Two of these slide in one T-slot of a gripper, driven apart and together by a wedge; 2,000 are needed a year. Sizes in mm, from the slot's floor and the gripper's centre.
- Slot: hard-anodised, 37 long, 14 wide, 6.6 deep; mouth 8 wide through 4.5 thick lips.
- Wedge: a bar 6.37 thick and 18 wide in the slot's middle. Its lugs, 3.97 wide at 33° to the piston's axis, reach 4.9 from that axis. Closed, they are centred 5.15 above the floor; opening, they move 4.6 toward it. Both jaws must pass it.
- Stroke 3 outwards, greased, 10 million cycles.
- Finger bracket: seats 19 from the centre when closed. Its M3 screws are 3 and 9 above the floor; two 2 mm spring pins, 8 apart, are 3.3 above it. Beyond 12.4 above the floor the bracket is in the way.
- Load: 60 N along the stroke, 46.8 above the floor.
- The shop cannot grind bores under 3 mm.

A load so far above the slot tilts the jaw, so it needs a long guide. But two jaws and a wedge share 37 mm. I make it L-shaped: a 7 mm T-section block takes the bracket, and a leg 3.8 mm thick runs past the wedge to 11.5 mm beyond the centre. That guides it over about 29 mm when closed. The slanted lug also pushes the jaw toward the lips with 60 × tan 33° = 39 N, about 21 mm from the outer end. Friction apart, the leg's tip then bears on its lip with (60 × 41.65 + 39 × 21) / 29 = 114 N, and the outer end on the floor with 114 - 39 = 75 N.

The leg's groove is 4 mm wide and 2.1 mm deep, slanted at 33° and open at both ends, so the lug never meets a stop. A 2.5 mm radius joins leg and block.

16MnCr5 is milled soft, case-hardened and ground on the guide faces and groove to suit its slot, with 0.05 mm of play. The spring pins need only drilled holes, 4.2 mm deep, so nothing under 3 mm is ground. They leave 1.5 mm of steel to the M3 thread. Chamfers lead the ends into the slot.

The part in build123d (millimetres):

```python
"""Base jaw, placed as when closed.

The slot's floor is at x = -5.2 and its mouth lies toward -x; y runs outward from the gripper's centre, z across the slot from its middle.
"""

from math import cos, radians, sin, tan
from build123d import *

WEDGE_ANGLE = 33
EDGE = 0.3
COAT = 0.025  # by which hard anodising closes the slot once it is cut; the jaw is made this much smaller
FINE_CUTTER_R = 0.381
DRILL_POINT = 140
M1_6, M2, M2_5, M3 = 1.6, 2, 2.5, 3
PITCH = {M1_6: 0.35, M2: 0.4, M2_5: 0.45, M3: 0.5}  # ISO 261, coarse
SLOT_FLOOR = 5.2
SLOT_DEPTH = 6.6
SLOT_WIDTH = 14
GUIDE_PLAY = 0.05  # in the anodised T-slot; each pair of jaws is ground to suit its own slot
JAW_BAR, JAW_WIDTH = SLOT_DEPTH - COAT - GUIDE_PLAY, SLOT_WIDTH - COAT - GUIDE_PLAY
WEDGE_X = -9.2
LUG_LENGTH = 2.3
LUG_X = WEDGE_X - LUG_LENGTH / 2
GROOVE_WIDTH, GROOVE_Z = 4, 5.3  # the lug's top stays short of the groove's unground corners
JAW_END, JAW_BLOCK, JAW_LEG_END, JAW_LEG_Z = 19, 7, 11.5, 3.2
JAW_FRONT, JAW_STEM, JAW_ROOT_R, JAW_FILLET = 16.8, 6.4, 2.5, FINE_CUTTER_R
JAW_THREAD = 6  # M3
DOWEL_D = 2
DOWEL_PITCH = 8
DOWEL_IN_JAW = 4.2
DOWEL_X = -(SLOT_FLOOR + SLOT_DEPTH / 2)
SCREW_X = -8.2
SCREW_PITCH = 6
ROW_X = [SCREW_X - k * SCREW_PITCH for k in range(3)]


def facing_side(y, side=1):
    """The plane at y whose normal is side * y; its first sketch axis is x."""
    return Plane((0, y, 0), x_dir=(1, 0, 0), z_dir=(0, side, 0))


def drilled(d, depth, thread_d=0, thread_depth=0, point=DRILL_POINT):
    """A blind hole down from z = 0, ending in the drill's point; its thread is plain, at the major diameter."""
    mouth = [(thread_d / 2, 0), (thread_d / 2, -thread_depth), (d / 2, -thread_depth)] if thread_d else [(d / 2, 0)]
    with BuildPart(mode=Mode.PRIVATE) as hole:
        with BuildSketch(Plane.XZ):
            Polygon((0, 0), (0, -depth - d / 2 / tan(radians(point / 2))), (d / 2, -depth), *mouth[::-1], align=None)
        revolve(axis=Axis.Z)
    return hole.part


def tapped(d, thread_depth, drill_depth, point=DRILL_POINT):
    return drilled(d - PITCH[d], drill_depth, d, thread_depth, point)


SLANT = radians(WEDGE_ANGLE)
SLANT_SECTION = Plane((LUG_X, 0, 0), x_dir=(sin(SLANT), cos(SLANT), 0), z_dir=(cos(SLANT), -sin(SLANT), 0))  # square to the groove

# A T-section block that takes the bracket, and a long leg with the wedge's groove
with BuildPart() as jaw:
    with BuildSketch(facing_side(JAW_END, -1)) as tee:
        with Locations((DOWEL_X, 0)):
            Rectangle(JAW_BAR, JAW_WIDTH)
            Rectangle(JAW_FRONT + DOWEL_X, JAW_STEM, align=(Align.MAX, Align.CENTER))
        fillet(tee.vertices().group_by(Axis.X)[1].sort_by(Axis.Y)[1:3], JAW_FILLET)
    extrude(amount=JAW_BLOCK)
    with BuildSketch(facing_side(JAW_END, -1)):
        with Locations((DOWEL_X, JAW_LEG_Z)):
            Rectangle(JAW_BAR, JAW_WIDTH / 2 - JAW_LEG_Z, align=(Align.CENTER, Align.MIN))
    extrude(amount=JAW_END + JAW_LEG_END)
    root = jaw.edges().filter_by(Axis.X).sort_by_distance((DOWEL_X, JAW_END - JAW_BLOCK, JAW_LEG_Z))[0]
    fillet(root, JAW_ROOT_R)
    with BuildSketch(SLANT_SECTION):
        with Locations((0, GROOVE_Z)):
            RectangleRounded(GROOVE_WIDTH, GROOVE_WIDTH, JAW_FILLET, align=(Align.CENTER, Align.MAX))
    extrude(amount=1.5 * SLOT_DEPTH, both=True, mode=Mode.SUBTRACT)

    # lead-ins for the T-slot: round the outer end and the leg's tip, and on the block's inner corner
    ends = jaw.faces().sort_by(Axis.Y)
    corner = jaw.edges().filter_by(Axis.X).sort_by_distance((DOWEL_X, JAW_END - JAW_BLOCK, -JAW_WIDTH / 2))[0]
    chamfer([*ends[-1].edges(), *ends[0].edges(), corner], EDGE)
    with Locations(facing_side(JAW_END)):
        with Locations(*[(x, 0) for x in ROW_X[:2]]):
            add(tapped(M3, JAW_THREAD, JAW_BLOCK + 1), mode=Mode.SUBTRACT)
        with Locations((DOWEL_X, 0)), GridLocations(0, DOWEL_PITCH, 1, 2):
            add(drilled(DOWEL_D, DOWEL_IN_JAW), mode=Mode.SUBTRACT)
    chamfer([edge for hole in jaw.faces().sort_by(Axis.Y)[-1].inner_wires() for edge in hole.edges()], EDGE)

result = jaw.part
```
